Please design the housing for a hydraulic wrist, where a rack piston turns a pinion and spindle. Datum: the wrist axis in the rear face; x forward, y across, z up.

- Spindle: sealed in bores of 23 mm from x = 35 and 24 mm from 42.5. Pinion 20.7 mm, x = 15 to 32, with a 15 mm bush behind it.
- Rack: 18 mm with a 19 mm head, 62.6 mm long, axis at x = 23, z = −12.85, travel 12.95 mm each way.
- Nose in front, at x = 62: 30 mm spigot 6 mm long, M5 screws at y, z = ±24.
- Bracket behind, 108 × 57 mm: M6 screws from the front at (±22, 13) and (±36, 4), 5 mm dowels at (±42, −20).
- Manifold on top: M5 screws at x = 15 and 52.5, y = ±44.5, and five oil ways.

100 bar; 21 N m from the payload; sea water outside. 60 a year.

Two bores at right angles have to keep their distance for the gear mesh, so both are cut in one solid block of 6061-T6. It is 62 × 108 × 57 mm, to match the bracket's face, and is milled, honed and anodised.

The spindle's hole steps down from front to rear: 30, 25, 24, 23, 21.5 and 15 mm. All these are bored from the front, with only a 22 mm recess behind the bush and an O-ring's seat round it cut from the rear, and each seal slides freely until it reaches its own diameter. The rack's bore works the same way, 19 mm and then 18 mm from one side. It is blind, with 9.75 mm of metal left at the far end, so it needs only one screwed plug. Below the piston the wall is 6 mm.

Anodising narrows each bore by 0.04 mm. The rack is turned 0.04 mm under its bores, so if these were cut to 18 and 19 mm it would be left with no play and would jam, and dowel holes of 5.03 mm would close to 4.99 mm, too tight for their dowels to slip in. Each bore with a fit is therefore cut 0.04 mm over ahead of anodising: 18.04 and 19.04 mm for the rack, 23.04 and 24.04 mm for the spindle with 25.04 mm in front of them, 30.04 mm for the nose, 15.04 mm for the bush's seat and 5.07 mm for the dowels.

The manifold's screws are undone for service, and threads in aluminium would wear. Each screw therefore pulls on a steel cross dowel in a 10 mm hole from the side. The M6 heads sink 8 mm into the front face, clear of the nose. Outer edges are broken by 0.5 mm.

The part in FreeCAD (millimetres):

```python
"""Wrist block."""

import math
import FreeCAD as App
import Part
from FreeCAD import Vector

GAP = 0.1  # clearance of a machined face that doesn't run
SLIP = 0.03
ANODISE = 0.04  # hard anodising narrows a bore by this; each bore with a fit is cut so much over
LEAD = 0.5  # lead-in chamfer
EDGE = 0.5  # chamfer on the milled blocks and plates
POINT = 140  # drill point angle
PITCH = {4: 0.7, 5: 0.8, 6: 1, 8: 1.25, 10: 1.5}
CLEAR = {5: 5.5, 6: 6.6, 8: 9}
GROOVE_H = {1.5: 1.15, 2: 1.65, 2.5: 2.1}  # O-ring groove depth by cord
FINE = 1
BLOCK_L, BLOCK_W, BLOCK_H = 62, 108, 57
BLOCK_SCREWS = [(side * y, z) for y, z in ((22, 13), (36, 4)) for side in (-1, 1)]
BLOCK_SINK_D = 10.5
BLOCK_SCREW_SINK = 8
BLOCK_DOWELS, BLOCK_DOWEL_D, BLOCK_DOWEL_L = [(-42, -20), (42, -20)], 5, 12
MANIFOLD_SCREWS = [(x, y) for x in (15, 52.5) for y in (-44.5, 44.5)]
CROSS_DOWEL_D, CROSS_DOWEL_L, CROSS_DOWEL_Z = 10, 15, 19
OIL_D = 2.5
MODULE = 1.5
TEETH = 11
SHIFT = 0.4
PITCH_R = MODULE * TEETH / 2
RACK_D, RACK_HEAD_D, RACK_LINE, RACK_X = 18, 19, 4, 23
RACK_Z = -(PITCH_R + SHIFT * MODULE + RACK_LINE)
RACK_STOP, RACK_STEP_Y, RACK_MOUTH_Y, RACK_LEAD = 44.25, -10.3, 42.1, 0.7  # 180 degrees between the stops, with each seal's groove still at least 0.6 inside its full bore
PLUG_D, PLUG_T = 27, 2
PLUG_THREAD, PLUG_THREAD_END, PLUG_SEAL_D = 22, 45.8, 25.2  # M22 x 1, 19 MPa of shear at 100 bar
CAP_ROOM_D, CAP_ROOM_X, REAR_SEAT_D, GEAR_X, GEAR_ROOM_D, JOURNAL_X = 22, 7, 15, 14.5, 21.5, 35
BLOCK_SEAL = (24, 2)
SPINDLE_D = 24
SPINDLE_STEP_D = 23
ENTRY_D = 25
OIL_GROOVE_W = 3
SLEEVE_X = (51.5, 107.5)
OPEN_X = 44
SHUT_X = 53
OIL_WAYS = [
    ((27, -43.3), 3, -6),  # wrist one way
    ((30, -8.5), OIL_D, 2),  # vent of the gear room
    ((OPEN_X, 0), OIL_D, 9),  # jaw open
    ((SHUT_X, 8.5), OIL_D, 4),  # jaw shut
    ((27, 43.295), 3, -6),  # wrist the other way
]
NOSE_SCREW_PITCH, NOSE_THREAD = 48, 10
NOSE_SPIGOT_D = 30
NOSE_SPIGOT_L = 6
SPIGOT_LEAD = 0.8
NOSE_SCREWS = [(a * NOSE_SCREW_PITCH / 2, b * NOSE_SCREW_PITCH / 2) for a in (-1, 1) for b in (-1, 1)]
X = Vector(1, 0, 0)
Y = Vector(0, 1, 0)
Z = Vector(0, 0, 1)


def point_length(d):
    return d / 2 / math.tan(math.radians(POINT / 2))


def hole(*stages, lead=LEAD, point=False):
    """A stepped hole that goes down from z = 0; a stage is (diameter, depth), or with its own lead-in (diameter, depth, chamfer)."""
    points, z = [(0, 0)], 0
    for k, (d, depth, *own) in enumerate(stages):
        r = d / 2
        first = own[0] if own else lead * (k == 0)
        points += [(r + first, z), (r, z - first)] if first else [(r, z)]
        z = -depth
        points.append((r, z))
    points.append((0, z - point * point_length(stages[-1][0])))
    points = [p for k, p in enumerate(points) if k == 0 or math.dist(p, points[k - 1]) > 1e-6]
    outline = Part.makePolygon([Vector(r, 0, h) for r, h in points + points[:1]])
    return Part.Face(outline).revolve(Vector(0, 0, 0), Z, 360)


def pilot_depth(d, depth):
    return depth + 3 * PITCH[d]


def tapped(d, depth):
    """A blind tapped hole with its pilot."""
    return hole((d, depth), (tap_drill(d), pilot_depth(d, depth)), lead=0.3, point=True)


def tap_drill(d):
    return {8: 6.8}.get(d, d - PITCH[d])


def facing(normal, tool, *points):
    """Copies of a hole on a face whose outward direction is normal."""
    copies = []
    for p in points:
        copy = tool.copy()
        copy.Placement = App.Placement(Vector(*p), App.Rotation(Z, normal))
        copies.append(copy)
    return copies


def block_outline(start, end, width, z):
    """A rectangle about the x axis, with its corners chamfered."""
    w = width / 2
    points = [
        (start + EDGE, -w), (end - EDGE, -w), (end, -w + EDGE), (end, w - EDGE),
        (end - EDGE, w), (start + EDGE, w), (start, w - EDGE), (start, -w + EDGE),
    ]
    return Part.Face(Part.makePolygon([Vector(x, y, z) for x, y in points + points[:1]]))


def dowel_hole(d, length, fit):
    """Reamed for half of a dowel."""
    return hole((d + fit, length / 2 + 0.5), (d - 0.2, length / 2 + 1.5), lead=0.3, point=True)


CROSS_DOWEL_DEPTH = BLOCK_W / 2 - abs(MANIFOLD_SCREWS[0][1]) + CROSS_DOWEL_L / 2
BLOCK_SEAL_D = BLOCK_SEAL[0] + 2 * BLOCK_SEAL[1]
SPINDLE_BORE = [
    (NOSE_SPIGOT_D + ANODISE, NOSE_SPIGOT_L + 0.2), (ENTRY_D + ANODISE, BLOCK_L - SLEEVE_X[0]), (SPINDLE_D + ANODISE, BLOCK_L - OPEN_X + OIL_GROOVE_W / 2, LEAD),
    (SPINDLE_STEP_D + ANODISE, BLOCK_L - JOURNAL_X, LEAD), (GEAR_ROOM_D, BLOCK_L - GEAR_X), (REAR_SEAT_D + ANODISE, BLOCK_L),
]
CAP_ROOM = [(BLOCK_SEAL_D, GROOVE_H[2] - 0.1), (CAP_ROOM_D, CAP_ROOM_X)]
RACK_BORE = [
    (PLUG_D + 0.2, PLUG_T), (PLUG_SEAL_D, PLUG_T + GROOVE_H[1.5]), (PLUG_THREAD, BLOCK_W / 2 - PLUG_THREAD_END + FINE),
    (PLUG_THREAD - FINE, BLOCK_W / 2 - RACK_MOUTH_Y), (RACK_HEAD_D + ANODISE, BLOCK_W / 2 - RACK_STEP_Y, RACK_LEAD),
    (RACK_D + ANODISE, BLOCK_W / 2 + RACK_STOP - 0.8, LEAD), (RACK_D - 0.25, BLOCK_W / 2 + RACK_STOP),
]

block = block_outline(0, BLOCK_L, BLOCK_W, -BLOCK_H / 2).extrude(Vector(0, 0, BLOCK_H))
block = block.makeChamfer(EDGE, [e for e in block.Edges if abs(e.CenterOfMass.z) > BLOCK_H / 2 - 0.001])

holes = facing(X, hole(*SPINDLE_BORE, lead=SPIGOT_LEAD), (BLOCK_L, 0, 0))
holes += facing(-X, hole(*CAP_ROOM, lead=0), (0, 0, 0))
holes += facing(Y, hole(*RACK_BORE, lead=0.3), (RACK_X, BLOCK_W / 2, RACK_Z))
for place, d, end in OIL_WAYS:
    holes += facing(Z, hole((d, BLOCK_H / 2 - end), lead=0, point=True), (*place, BLOCK_H / 2))
for x, y in MANIFOLD_SCREWS:
    side = math.copysign(1, y)
    holes += facing(Y * side, hole((CROSS_DOWEL_D + GAP, CROSS_DOWEL_DEPTH), lead=0.3), (x, side * BLOCK_W / 2, CROSS_DOWEL_Z))
    holes += facing(Z, hole((CLEAR[5], BLOCK_H / 2 - CROSS_DOWEL_Z), lead=0), (x, y, BLOCK_H / 2))
holes += facing(X, hole((BLOCK_SINK_D, BLOCK_SCREW_SINK), (CLEAR[6], BLOCK_L), lead=0), *[(BLOCK_L, y, z) for y, z in BLOCK_SCREWS])
holes += facing(X, tapped(5, NOSE_THREAD), *[(BLOCK_L, y, z) for y, z in NOSE_SCREWS])
holes += facing(-X, dowel_hole(BLOCK_DOWEL_D, BLOCK_DOWEL_L, SLIP + ANODISE), *[(0, y, z) for y, z in BLOCK_DOWELS])
for tool in holes:
    block = block.cut(tool)

result = block.removeSplitter()
Part.show(result)
```
